A bracket at each corner of a rail shuttle holds scraper blocks just above the rail. The same blocks act as a skid if the car starts to tip, and then push up with 1.2 kN at up to 65 mm from the car's end plate. Measured from that plate's face and the floor, the rail's top is at 90 mm and the blocks are 19 mm thick, with M8 screws 42 mm out and 30 mm to each side of the rail's centreline. The end plate offers M10 threads at 191 mm on the centreline and at 149 mm, 31 mm to each side. An end stop passes 58 mm from the centreline. The blocks must be set to a 1 mm gap. Splinters and dust are normal, and 160 brackets are needed yearly.

The skid load sizes this part, because scraping needs almost nothing. I choose an angle, laser-cut and folded from 6.35 mm S235 and powder coated. Its shelf is 65 mm long with its underside 110 mm above the floor, so a 19 mm block hangs 1 mm over the rail.

The weakest section lies across the two lower bolt slots, where 78 mm of width remains. 1200 N × 65 mm / 524 mm³ gives 149 MPa. Sheet of 4.76 mm would reach 265 MPa and yield.

The three bolt holes are upright slots with 4 mm of travel, which sets the gap and follows the blocks' wear. The bracket is 100 mm wide to take both block screws, and so clears the end stop by 8 mm. Above 171 mm it narrows to 62 mm around the single upper bolt.

The model, in CadQuery:

```python
"""Wiper bracket."""

import cadquery as cq

T6 = 6.35
BEND_R = {T6: 9}  # inside
CLEAR = {8: 9, 10: 11}  # ISO 273 holes
WIPER_W, WIPER_L, WIPER_Z, WIPER_SHOULDER_Z, WIPER_NECK_W, WIPER_TOP = 100, 65, 110, 171, 62, 207
WIPER_BOLTS, WIPER_SETTING = ((0, 191), (-31, 149), (31, 149)), 4  # slots under the heads set the blocks to the rail
BLOCK_SCREW_X = 42
BLOCK_SCREW_Y = 30
BOTH = (-1, 1)

half, neck = WIPER_W / 2, WIPER_NECK_W / 2

sheet = (
    cq.Workplane("XZ")
    .polyline([
        (0, WIPER_TOP),
        (0, WIPER_Z),
        (WIPER_L, WIPER_Z),
        (WIPER_L, WIPER_Z + T6),
        (T6, WIPER_Z + T6),
        (T6, WIPER_TOP),
    ])
    .close()
    .extrude(half, both=True)
    .edges(cq.selectors.NearestToPointSelector((T6, 0, WIPER_Z + T6)))
    .fillet(BEND_R[T6])
    .edges("|Y and <X and <Z")
    .fillet(BEND_R[T6] + T6)
)

front = (
    cq.Workplane("YZ")
    .polyline([
        (neck, WIPER_TOP),
        (neck, WIPER_SHOULDER_Z),
        (half, WIPER_SHOULDER_Z),
        (half, WIPER_Z),
        (-half, WIPER_Z),
        (-half, WIPER_SHOULDER_Z),
        (-neck, WIPER_SHOULDER_Z),
        (-neck, WIPER_TOP),
    ])
    .close()
    .extrude(WIPER_L)
    .edges("|X and (>Y or <Y)")
    .edges(">Z")
    .fillet(15)
    .edges("|X")
    .edges(">Z")
    .fillet(4)
)

slots = (
    cq.Workplane("YZ")
    .pushPoints(WIPER_BOLTS)
    .slot2D(WIPER_SETTING + CLEAR[10], CLEAR[10], 90)
    .extrude(T6)
)

screw_holes = (
    cq.Workplane("XY", origin=(0, 0, WIPER_Z))
    .pushPoints([(BLOCK_SCREW_X, s * BLOCK_SCREW_Y) for s in BOTH])
    .circle(CLEAR[8] / 2)
    .extrude(T6)
)

bracket = sheet.intersect(front).edges("|Z and >X").fillet(6)

result = bracket.cut(slots).cut(screw_holes)
```
